- Fixed upper stop for the adjusting nut on a guitar capo's strut. It goes on after the nut and stays for good.
- Datum: the face that the nut meets, z away from the nut.
- Screw: plain 3 mm pilot with a groove 2.5 mm across, from z = 1.6 to 3.0.
- Nut: aluminium, with an M4 thread, so only its face beyond 4 mm diameter can bear.
- A plastic collar with a 4.9 mm bore rides on the nut and passes over the ring without touching it.
- A second collar comes down to z = 5.2.
- Load: 500 N along the axis when fingers force the nut.
- 150,000 a year, fitted with a bench tool.

With 0.95 mm a side between pilot and collar bore, there is no room for a circlip with a useful bearing face. A short sleeve crimped into the groove fits. It starts as a plain tube with a 3.1 mm bore that slides over the pilot, and its neck is then closed to 2.5 mm inside. The neck's end, at z = 3, bears on the groove's upper flank.

The wall is 0.8 mm, which makes the ring 4.7 mm outside and leaves 0.1 mm a side to the collar. Between 4 and 4.7 mm it has 4.8 mm² of contact on the nut: 105 MPa at 500 N.

C10C steel is soft enough to crimp without cracking. The sleeve is upset, hollowed and pierced cold, which suits the volume, and the flat stop face is formed on the die's floor. It is then tumbled and blackened.

The part in CadQuery (millimetres):

```python
"""Stop ring. As crimped: the wall keeps its thickness, and the neck's end bears on the groove's upper flank."""

import cadquery as cq

GROOVE_D, GROOVE_L = 2.5, 1.4  # rolled into the pilot for the stop ring
RING_BORE, RING_WALL, RING_L, RING_NECK = 3.1, 0.8, 3, 0.7

bore = [(RING_BORE / 2, 0), (RING_BORE / 2, RING_L - GROOVE_L), (GROOVE_D / 2, RING_L - RING_NECK), (GROOVE_D / 2, RING_L)]
ring = (
    cq.Workplane("XZ")
    .polyline([(r + RING_WALL, z) for r, z in bore] + bore[::-1])
    .close()
    .revolve(360, (0, 0), (0, 1))
)

result = ring
```
